The base of a ceiling robot has two small cast boxes, open downward. One holds a battery pack, the other a circuit board. Each needs a closure that also carries what is inside, so that both come out together for service.

- Box rim: 105 x 120 mm, corners of 6 mm, flat and machined. The opening in it is 78 x 94 mm.
- Seal: sheet rubber 1 mm thick, to be squeezed to 0.8 all round.
- Pack and board: both 60 x 76 mm, with M3 fixing holes at 50 x 66 mm, centred in the opening. The board's solder side must stand clear of metal.
- Dust and weld spatter outside, IP54.
- The same part for both boxes; 600 a year.

A flat plate does this, with no bends: 3 mm DC01, laser-cut to the rim's own 105 x 120 outline and powder coated.

Eight M5 screws hold it. Four sit over the rim's corners, at 88 x 102 mm, and one midway along each side: one pair 92 mm apart across the 105 mm width, the other 106 mm apart along the 120 mm length. They all lie outside the opening, so their holes don't lead into the box. The thickness is there for the rubber, which must be squeezed midway between screws as well as beside them. A thin sheet would bow there, and with screws at the corners alone even 3 mm would bow too much. To squeeze solid rubber of 4 MPa by a fifth takes 0.8 MPa, or 11 N on each millimetre of the 13.5 mm wide rim. Under that load half the lid's width would bow by 0.6 mm over the 102 mm between corner screws, three times the squeeze of 0.2, and the rubber would hardly be pressed midway.

The screws midway halve that span to 51 mm, and the bow falls to 0.04 mm. The base's designer is asked for M5 threads at these four places in each rim, like those at the corners, and the rubber's designer for 5.5 mm holes there.

Four 4.2 mm holes at 50 x 66 take press-in M3 standoffs, 11 mm long. With 3 mm of that in the plate, the board stands 8 mm off the metal. Pack and board share this pattern, so one lid serves both boxes. Undo the M5 screws and the lid comes down with its contents in reach.

CAD program (OpenSCAD, mm):

```openscad
// Box lid.

$fn = 96;

CLEARANCE = 5.5;
SQUEEZED = 0.8;
LID = 3;
SIDE_BOX = [105, 120];
CORNER = 6;
BOX_LID_SPOTS = concat(corners_of([-44, 44], [-51, 51]), corners_of([-46, 46], [0]), corners_of([0], [-53, 53]));  // the corners, and midway along each side, where the lid would bow off its rubber
BOARD_HOLES = corners_of([-25, 25], [-33, 33]);
STANDOFF = 4.2;
eps = 0.2;

function corners_of(us, vs) = [for (u = us, v = vs) [u, v]];

module centred(size, radius) {
    offset(r = radius)
        square([size.x - 2 * radius, size.y - 2 * radius], center = true);
}

module drill(spots, d) {
    for (s = spots)
        translate([s.x, s.y, -eps])
            cylinder(d = d, h = LID + 2 * eps);
}

translate([0, 0, -LID - SQUEEZED])
    difference() {
        linear_extrude(LID)
            centred(SIDE_BOX, CORNER);
        drill(BOX_LID_SPOTS, CLEARANCE);
        drill(BOARD_HOLES, STANDOFF);
    }
```
